Between a stool's round seat and its wooden spindle goes a part that spreads the sitter's weight and holds the two together. Its underside is the datum.

- **Spindle:** a 36 mm shoulder bears on the underside. A 28.9 mm tenon rises through the part and on into the seat, to +50, and is glued.
- **Dowel:** 8 mm thick and 50 mm long, it crosses the tenon with its underside at +30 and should rest on this part.
- **Seat:** beech, 300 mm across and 30 mm thick, flat underneath. Nothing may break through its top.
- **Hub:** 170 mm across, with a flat top that this part lands on when the seat is fully down.

A 110 kg sitter may perch 90 mm off the axis. Turning the seat puts 7.5 N m through the joint. Indoor use; 5,000 stools a year, one in each.

Width is what relieves the fixings. At 170 mm, less a 12 mm rounded rim, the flat face reaches 73 mm from the axis. A sitter at 90 mm is then only 17 mm outside it: 1,100 × 17 = 19 N m, which four screws on a 55 mm radius hold with under 100 N each. The diameter also matches the hub's.

It is a routed beech disc, 30 mm thick so that the dowel lies on its top face. The 29 mm bore leaves 0.1 mm on the diameter for glue.

The screws go up from below through 5.5 mm holes. Their countersinks are 11 mm wide for 10 mm heads, which sinks the heads by 0.5 mm; the boss then lands on the hub with its wood and not with steel. A 5 x 50 screw ends 20.5 mm inside the seat, well short of its top.

The part in OpenSCAD (millimetres):

```openscad
// Boss. Joins seat and spindle.

$fn = 96;

BOARD = 30;
RIM_R = 12;
HUB_D = 170;  // the boss too
THREAD_D = 36;
THREAD_DEPTH = 3.5;
HEAD_D = 10;
CLEAR_D = 5.5;
SEAT_SCREWS = 4;
SEAT_SCREW_R = 55;
SEAT_SCREW_START = 45;  // degrees from the pin
SEAT_SCREW_SINK = 0.5;  // keeps the heads off the hub
ROOT_D = THREAD_D - 2 * THREAD_DEPTH;
SEAT_SINK_D = HEAD_D + 2 * SEAT_SCREW_SINK;

eps = 0.01;

// A disc with a rounded rim, its top face on z = 0.
module round_board(diameter) {
    flat_r = diameter / 2 - RIM_R;
    rotate_extrude($fn = 192)
        hull() {
            translate([0, -BOARD])
                square([flat_r, BOARD]);
            for (y = [-RIM_R, RIM_R - BOARD])
                translate([flat_r, y])
                    circle(r = RIM_R, $fn = 64);
        }
}

// A through hole with a 90 degree countersink in the bottom face.
module seat_screw_hole() {
    translate([0, 0, -BOARD - eps]) {
        cylinder(d = CLEAR_D, h = BOARD + 2 * eps);
        cylinder(r1 = SEAT_SINK_D / 2 + eps, r2 = 0, h = SEAT_SINK_D / 2 + eps);
    }
}

module boss() {
    difference() {
        round_board(HUB_D);

        translate([0, 0, -BOARD - eps])
            cylinder(d = ROOT_D, h = BOARD + 2 * eps);

        for (i = [0 : SEAT_SCREWS - 1])
            rotate(SEAT_SCREW_START + i * 360 / SEAT_SCREWS)
                translate([SEAT_SCREW_R, 0, 0])
                    seat_screw_hole();
    }
}

boss();
```
